Between two driven shafts in a robot's wrist, this gear turns freely and passes the motion on.
- Neighbours: two gears of 36 teeth, module 1, 8 mm wide, with their axes 42 mm to either side.
- It runs on a bought ball bearing, 8 x 22 x 7 mm, whose inner ring is clipped onto a fixed pin. The bearing starts 1 mm outward of the gears' inner faces and ends flush with their outer faces.
- The gear must keep its place along the pin by the bearing alone. The bearing is fitted from the outer side.
- Tooth force: about 39 N at each mesh, in both directions of turning.
- Speed: 2,800 rpm, in grease.
- The maker has no means of grinding flanks.
- Yearly quantity: 300.

With 42 mm centres the gear has 48 teeth and is 50 mm over the tips. Every tooth is loaded on both flanks in each turn, so it is case-hardened 16MnCr5 for wear, hobbed before hardening.

The bearing sits in the gear's own bore, so no separate hub is needed. The seat is ground after hardening to 0.012 mm under 22 mm, and the outer ring is pressed in. The two meshes together push on it with only about 80 N.

On the inner side a lip 1 mm thick narrows the bore to 19 mm. The ring is pressed against it, which sets the gear's place along the pin and brings both outer faces flush. From bore to tooth root nearly 12 mm of steel remain, so the press fit doesn't spread the teeth.

CAD program (CadQuery, mm):

```python
"""Idler gear. z runs outward along the pin: the gears' inner faces lie at z = 53 and their outer faces at z = 61."""

import math
import cadquery as cq

SNUG = 0.012  # a bearing's seat, k5 or N6; half of it on 10 mm and under
BACKLASH = 0.08

module = 1
teeth = 48
z0, z1 = 53, 61  # the face, from and to
edge = 0.3  # chamfer on every outer corner

pitch = module * teeth / 2
outside = module * (teeth + 2) / 2
shoulder = 19 / 2
seat = (22 - SNUG) / 2


def half_tooth(gear_radius, module, radius):
    """Half the angle of a 20 degree involute tooth at a radius."""
    involute = lambda r: math.tan(a := math.acos(min(1, gear_radius * math.cos(math.radians(20)) / r))) - a
    return (math.pi * module / 2 - BACKLASH) / (2 * gear_radius) + involute(gear_radius) - involute(radius)


def spot(r, side, k):
    """A point on a flank of tooth k."""
    angle = 2 * math.pi * k / teeth + side * half_tooth(pitch, module, r)
    return (r * math.cos(angle), r * math.sin(angle))


# (radius, z) corners, revolved about z
blank = (
    cq.Workplane("XZ")
    .polyline([
        (outside - edge, z0),
        (outside, z0 + edge),
        (outside, z1 - edge),
        (outside - edge, z1),
        (seat + edge, z1),
        (seat, z1 - edge),
        (seat, z0 + 1),
        (shoulder + edge, z0 + 1),
        (shoulder, z0 + 1 - edge),
        (shoulder, z0 + edge),
        (shoulder + edge, z0),
    ])
    .close()
    .revolve(360, (0, 0, 0), (0, 1, 0))
)

# the toothed outline over the gear's face; a tooth points along +x
root, tip, base = pitch - 1.25 * module, pitch + module + 0.2, pitch * math.cos(math.radians(20))
start = max(base, root + 0.2)

outline = cq.Workplane("XY", origin=(0, 0, z0)).moveTo(*spot(root, -1, 0))
for k in range(teeth):
    if k > 0:
        outline = outline.lineTo(*spot(root, -1, k))
    outline = (
        outline.lineTo(*spot(start, -1, k))
        .threePointArc(spot(pitch, -1, k), spot(tip, -1, k))
        .lineTo(*spot(tip, 1, k))
        .threePointArc(spot(pitch, 1, k), spot(start, 1, k))
        .lineTo(*spot(root, 1, k))
    )

result = blank.intersect(outline.close().extrude(z1 - z0))
```
